- Clamps the protective earth lead of an industrial robot to its base. One on each robot, 120 a year.
- It passes, from outside in: a crimped ring terminal of tinned copper, 1 mm thick with a 6.4 mm eye, a painted steel panel of 4 mm with a 6.6 mm hole, and a 1.6 mm washer.
- It ends in an M6 thread in ductile iron, 14 mm deep.
- The terminal's barrel starts 13 mm from the screw's axis and must stay free.
- The joint must stay tight under vibration for years, yet open with a hand tool when the panel comes off.

The stack is 1 + 4 + 1.6 = 6.6 mm. A screw 16 mm long leaves 9.4 mm in the iron, one and a half diameters, and still ends well short of the 14 mm of thread, so it clamps and never bottoms.

I take a standard M6 x 16 socket cap screw, cold headed, class 12.9. The terminal's soft copper limits the preload, not the screw: at the full 16 kN or so of this class, the head would press on it with about 345 N/mm² and squeeze it out. So the screw is tightened to 6 N m, which gives about 5 kN and 110 N/mm². Medium-strength thread locker keeps it from turning as the copper settles, and still lets a hand key open it.

The screw must not carry a fault current alone, through its blackened and glued thread, and paint on the seats would leave the current no other way. So I ask the panel's designer to mask both its faces from the paint in a circle of 14 mm round the hole, and the base's designer to mask the same circle on the iron under the washer. The terminal's ring and the washer are 12 mm across, so each lies wholly on bare metal with 1 mm to spare all round, and the current passes from the terminal through panel and washer into the iron.

The head is 10 mm across and 6 high. It covers the 6.4 mm eye with almost 2 mm of bearing all round and stays 8 mm away from the terminal's barrel. Its 5 mm hexagon socket is worked from straight ahead, so no spanner has to swing among the plugs.

The part in CadQuery (millimetres):

```python
"""Earth screw."""

import math

import cadquery as cq

SCREW_HEAD = {3: 5.5, 4: 7, 5: 8.5, 6: 10, 8: 13, 10: 16, 12: 18, 16: 24}
HEX_KEY = {3: 2.5, 4: 3, 5: 4, 6: 5, 8: 6, 10: 8, 12: 10, 16: 14}
PANEL_SCREW = (6, 16)


def turned(points):
    """A solid of revolution about the z axis, from its half section (radius, height)."""
    return cq.Workplane("XZ").polyline(points).close().revolve(360, (0, 0), (0, 1))


def socket_headed(points, key, top, deep):
    socket = (
        cq.Workplane("XY")
        .workplane(offset=top)
        .polygon(6, key / math.cos(math.pi / 6))
        .extrude(-deep)
    )
    return turned(points).cut(socket)


def shank(size, length):
    return [(0, -length), (0.45 * size, -length), (size / 2, 0.05 * size - length)]


def make_cap_screw(size, length):
    head = SCREW_HEAD[size] / 2
    points = [
        *shank(size, length),
        (size / 2, 0),
        (head, 0),
        (head, 0.9 * size),
        (head - 0.1 * size, size),
        (0, size),
    ]
    return socket_headed(points, HEX_KEY[size], size, 0.55 * size)


result = make_cap_screw(*PANEL_SCREW)
```
